Battery and circuit board of a robotic fish ride in a sealed tube of 54 mm bore. They need a carrier that slides in with them. Measure forward from the end of a standoff on the tube's axis.
- The standoff has an M4 thread and is the only fixing. The far plug begins at 212 mm.
- Battery: 105 × 35 × 34 mm, 245 g, held by two 10 mm straps. It must not slide forward when the fish hits the wall.
- Board: 90 × 42 mm, with holes for 2.9 mm tapping screws on an 82 × 34 mm pattern, and solder joints underneath.
- The free end may not rattle in the tube.
- Plugs and wires need the space above the board.
- Dry inside; the battery gets warm.
- Four a year.

Half a kilogram of load at most and four pieces a year call for a print. I choose PETG, laid flat, with everything else rising from the plate.

The plate is 211 mm long, 42 mm wide and 3 mm thick. Its top lies 15 mm below the tube's axis: a 34 mm battery then reaches 19 mm above it, and its corners still clear the bore. A 4 mm tab with a gusset rises at one end to the standoff's M4 screw.

At the free end two horns follow the bore with 0.4 mm of play, so the tube carries that end. They also stop the battery, which ends 0.5 mm short of them. Bare horns would let the free end rattle, by 0.8 mm from side to side. I therefore stick soft foam tape, 1 mm thick and 4 mm wide, along the curved outer edges of both; the bore squeezes it to 0.4 mm, so it fills the play all along them. Notches beside the battery narrow the plate to 35 mm, so the straps pull straight down and cannot wander.

The board stands on four posts 4 mm high, to clear its solder joints, with 2.3 mm pilot holes for the screws. It sits near the tab, behind the battery.

The model, in build123d:

```python
"""Side tray. x runs forward from the standoff, on the tube's axis."""

from build123d import *

CRADLE_PLAY = 0.4
CLEAR = {2: 2.4, 3: 3.4, 4: 4.5, 5: 5.5, 6: 6.6}
TUBE_ID = 54
TRAY_W, TRAY_T, TRAY_Z, TRAY_TAB, TRAY_TAB_W = 42, 3, -15, 4, 10  # TRAY_Z: its upper face, from the tube's axis
SIDE_TRAY, HORN_T, HORN_Y = 211, 4, 15
BOARD_AT = 54
BOARD_LIFT = 4
BOARD_HOLES = (82, 34)
PACK = (105, 35, 34)
PACK_STRAPS = (134, 184)
STRAP_W = 10
HIGH = (Align.CENTER, Align.CENTER, Align.MAX)
SIDES = (-1, 1)


def outline(points, plane=Plane.XZ):
    """A closed polygon on a plane."""
    return plane * Face(Wire.make_polygon([Vector(*p) for p in points]))


def across(x):
    """The plane square to the fish at x, with y and z as its axes."""
    return Plane.YZ.offset(x)


with BuildPart() as tray:
    with BuildSketch(Plane.XY.offset(TRAY_Z)):
        with Locations((SIDE_TRAY / 2, 0)):
            Rectangle(SIDE_TRAY, TRAY_W)
        with Locations(*[(x, side * (PACK[1] + TRAY_W) / 2) for x in PACK_STRAPS for side in SIDES]):
            Rectangle(STRAP_W + 1, TRAY_W, mode=Mode.SUBTRACT)
    extrude(amount=-TRAY_T)
    with BuildSketch(across(0)):
        Circle(TRAY_TAB_W / 2)
        Rectangle(TRAY_TAB_W, -TRAY_Z, align=(Align.CENTER, Align.MAX))
        Circle(CLEAR[4] / 2, mode=Mode.SUBTRACT)
    extrude(amount=TRAY_TAB)
    extrude(outline([(TRAY_TAB, TRAY_Z), (2 * TRAY_TAB, TRAY_Z), (TRAY_TAB, TRAY_Z + 2 * TRAY_TAB)]), amount=TRAY_TAB_W / 2, both=True)
    with Locations((BOARD_AT, 0, TRAY_Z + BOARD_LIFT)):
        with GridLocations(*BOARD_HOLES, 2, 2):
            Cylinder(3.5, BOARD_LIFT, align=HIGH)
            Hole(2.3 / 2, BOARD_LIFT + TRAY_T)
    with BuildSketch(across(SIDE_TRAY)):  # two horns that stop the pack and, with 1 mm foam tape on their curved edges, centre the free end in the tube
        with Locations((0, TRAY_Z - TRAY_T)):
            Rectangle(TUBE_ID, TUBE_ID, align=(Align.CENTER, Align.MIN))
        Rectangle(2 * HORN_Y, TUBE_ID + 2 * TRAY_W, mode=Mode.SUBTRACT)
    extrude(amount=-HORN_T)
    with BuildSketch(across(0)):  # the whole is trimmed to the bore
        Circle(TUBE_ID / 2 - CRADLE_PLAY)
    extrude(amount=SIDE_TRAY, mode=Mode.INTERSECT)

result = tray.part
```
